- Two of these in each wind-up toy turn the cranks that move its legs; 100,000 a year. One of the two also carries a wheel that drives the speed governor.
- Datum: the motor's mid-plane.
- Bearings: 2.1 mm holes in two plates, inner faces at ±4.5, 0.61 thick.
- Driven by a 52-tooth wheel, module 0.4, 20°, profile shift −0.4, whose axis is 12.0 mm away. It lies from 2.55 to 3.31 and must turn the shaft 6.5 times for each of its own turns.
- Governor wheel: 0.61 thick, bore 2.45, between the driving wheel and the plate at 4.5.
- A crank at each end: 0.91 thick, bore 1.45, inner face at 5.7. It must go on at any angle and never slip.
- Worst torque: 15.4 N mm, when the owner holds the legs. It can all reach one crank, 2.5 mm out, as 6.2 N at 7.5 mm from the mid-plane.

A ratio of 6.5 from 52 teeth needs an 8-tooth pinion. So few teeth are undercut at standard proportions, so the pinion has a +0.4 shift, matching the wheel's −0.4 at the same centre distance.

I head the shaft from C10C wire and hob the pinion. Its root is 2.52 mm, just over the 2.5 mm shaft, so the hob can run out over the shaft. The pinion spans 2.0 to 3.6 and covers the driving wheel on both sides. Its end face is the stop for the governor wheel, pressed on the 2.5 mm shaft, so one design serves both places.

Journals are 2.0 mm, with 0.2 mm of end float. The crank seats are round, 1.5 mm and knurled: they grip at any angle, and the ends are then riveted over to 2.1 mm. At the seat's root the leg's force bends it to 6.2 × 1.8 / 0.33 = 34 MPa.

CAD program (CadQuery, mm):

```python
"""Crankshaft."""

import math
import cadquery as cq

RIVET_H, LEAD_IN = 0.3, 0.3
MODULE = 0.4
PINION_TEETH = 8
SHIFT = 0.4
BACKLASH = 0.04
PINION_ADDENDUM = 1.3  # modules, which leaves a land on the tips
PLATE_IN, FLOAT = 4.5, 0.1
SHOULDER_AT = PLATE_IN - FLOAT
SHAFT_D, JOURNAL_D, CRANK_SEAT_D, CRANK_PINION = 2.5, 2, 1.5, (2, 3.6)
CRANK_T = 0.91
CRANK_IN = 5.7
CRANK_HEAD_D = 2.1


def polar(radius, angle):
    return radius * math.cos(math.radians(angle)), radius * math.sin(math.radians(angle))


def turned(points):
    """A solid of revolution about z, from (radius, z) points."""
    return cq.Workplane("XZ").polyline(points).close().revolve(360, (0, 0), (0, 1))


def gear(teeth, shift):
    """An involute gear's outline, 20 degrees, with a tooth on x."""
    pitch, pressure = MODULE * teeth / 2, math.radians(20)
    base, tip, root = pitch * math.cos(pressure), pitch + MODULE * min(1 + shift, PINION_ADDENDUM), pitch - MODULE * (1.25 - shift)
    thick = MODULE * (math.pi / 2 + 2 * shift * math.tan(pressure)) - BACKLASH

    def half(r):
        roll = math.acos(min(base / r, 1))
        return math.degrees(thick / 2 / pitch + math.tan(pressure) - pressure - math.tan(roll) + roll)

    low, step = max(base, root), 360 / teeth
    mid = (low + tip) / 2
    outline = cq.Workplane("XY").moveTo(*polar(root, -half(low)))
    for k in range(teeth):
        at = k * step
        if k:
            outline = outline.lineTo(*polar(root, at - half(low)))
        outline = (
            outline.lineTo(*polar(low, at - half(low)))
            .threePointArc(polar(mid, at - half(mid)), polar(tip, at - half(tip)))
            .lineTo(*polar(tip, at + half(tip)))
            .threePointArc(polar(mid, at + half(mid)), polar(low, at + half(low)))
            .lineTo(*polar(root, at + half(low)))
        )
    return outline.close()


def make_crankshaft():
    """A pinion between two journals. Its ends are round and knurled, so a crank goes on at any angle, however the teeth have meshed."""
    end = CRANK_IN + CRANK_T
    head, seat, journal, shaft = CRANK_HEAD_D / 2, CRANK_SEAT_D / 2, JOURNAL_D / 2, SHAFT_D / 2
    lower = turned([
        (0, -end - RIVET_H),
        (head, -end - RIVET_H),
        (head, -end),
        (seat, -end),
        (seat, -CRANK_IN),
        (journal - 0.1, -CRANK_IN),
        (journal, -CRANK_IN + LEAD_IN),
        (journal, -SHOULDER_AT),
        (shaft, -SHOULDER_AT),
        (shaft, CRANK_PINION[0]),
        (0, CRANK_PINION[0]),
    ])
    pinion = (
        gear(PINION_TEETH, SHIFT)
        .extrude(CRANK_PINION[1] - CRANK_PINION[0])
        .translate((0, 0, CRANK_PINION[0]))
    )
    upper = turned([
        (0, CRANK_PINION[1]),
        (shaft, CRANK_PINION[1]),
        (shaft, SHOULDER_AT - 0.2),
        (shaft - 0.07, SHOULDER_AT),
        (journal, SHOULDER_AT),
        (journal, CRANK_IN - LEAD_IN),
        (journal - 0.1, CRANK_IN),
        (seat, CRANK_IN),
        (seat, end),
        (head, end),
        (head, end + RIVET_H),
        (0, end + RIVET_H),
    ])
    return lower.union(pinion).union(upper)


result = make_crankshaft()
```
